A litter tray slides out sideways from behind a floor robot's brush roller, and its inner end must be closed. Seen along the roller, from its axis (y aft, z up), the outside of the tray's bent 1.5 mm aluminium sheet runs from the ramp's lip (46, −4) down to (37, −23.5), aft to (94.5, −23.5) and up to (68.2, 22). The roller's radius is 40. A guide rail with its underside at z 17.6, between y 60 and 66, runs the full length of the tray, and this end has to travel past it. Between the tray's edge and the deck's side plate there are 3.6 mm. Wet grit and lint are the only load; 200 a year.

This is a flat lid on a folded trough, so it is laser-cut from aluminium like the tray and welded against its edge. At 3.04 mm it stands the weld to the thinner tray, and leaves 0.6 mm to the side plate.

The outline follows the tray's outside along ramp, floor and rear wall, with 3 mm corners at the floor. Its top can't follow the rear wall up to z 22, because it would hit the rail as the tray is pulled out. It stops at z 16.2, 1.5 mm under the rail.

The front edge slopes from (54, 16.2) to the ramp's lip. That edge stays 46 mm from the roller's axis, 6 mm clear of the bristles, and still closes the end above the ramp. Along the ramp itself 3.4 mm remain.

The part in FreeCAD (millimetres):

```python
"""Tray end, drawn lying flat: from the roller's axis x runs aft and y up, and z from the tray's edge toward the side plate."""

import math
import FreeCAD as App
import Part
from FreeCAD import Vector


def cos(degrees):
    return math.cos(math.radians(degrees))


def tan(degrees):
    return math.tan(math.radians(degrees))


THIN = 1.52
SHEET = 3.04
DECK_LOW = -25  # the deck's lowest metal, from the roller's axis
TRAY_FLOOR = DECK_LOW + THIN
NEST_Y = 68
NEST_Z = 24
NEST_LEAN = 30


def nest(z, inside=0):
    """A point on the deck's leaning wall behind the tray, or so far inside it."""
    return NEST_Y + (NEST_Z - z) * tan(NEST_LEAN) - inside / cos(NEST_LEAN), z


TRAY_PLAY = 0.8
TRAY_RAIL = 6.35
TRAY = [(46, -4), (37, TRAY_FLOOR), nest(TRAY_FLOOR, TRAY_PLAY), nest(NEST_Z - 2, TRAY_PLAY)]


def outline(*corners):
    """A polygon; a third number at a corner is its radius."""
    points = [Vector(c[0], c[1], 0) for c in corners]
    bends = []  # each corner's points: one if sharp, or the start, middle and end of its arc
    for i, corner in enumerate(corners):
        point = points[i]
        if len(corner) < 3:
            bends.append([point])
            continue
        radius = corner[2]
        back = (points[i - 1] - point).normalize()
        ahead = (points[(i + 1) % len(points)] - point).normalize()
        half = back.getAngle(ahead) / 2
        reach = radius / math.tan(half)
        middle = (back + ahead).normalize() * (radius / math.sin(half) - radius)
        bends.append([point + back * reach, point + middle, point + ahead * reach])

    edges = []
    for i, bend in enumerate(bends):
        edges.append(Part.LineSegment(bends[i - 1][-1], bend[0]).toShape())
        if len(bend) == 3:
            edges.append(Part.Arc(*bend).toShape())
    return Part.Face(Part.Wire(edges))


top = NEST_Z - TRAY_RAIL - 1.5
end = outline(
    TRAY[0], (*TRAY[1], 3), (*TRAY[2], 3), (*nest(top, TRAY_PLAY), 3), (54, top, 5)
).extrude(Vector(0, 0, SHEET))

result = end
Part.show(result)
```
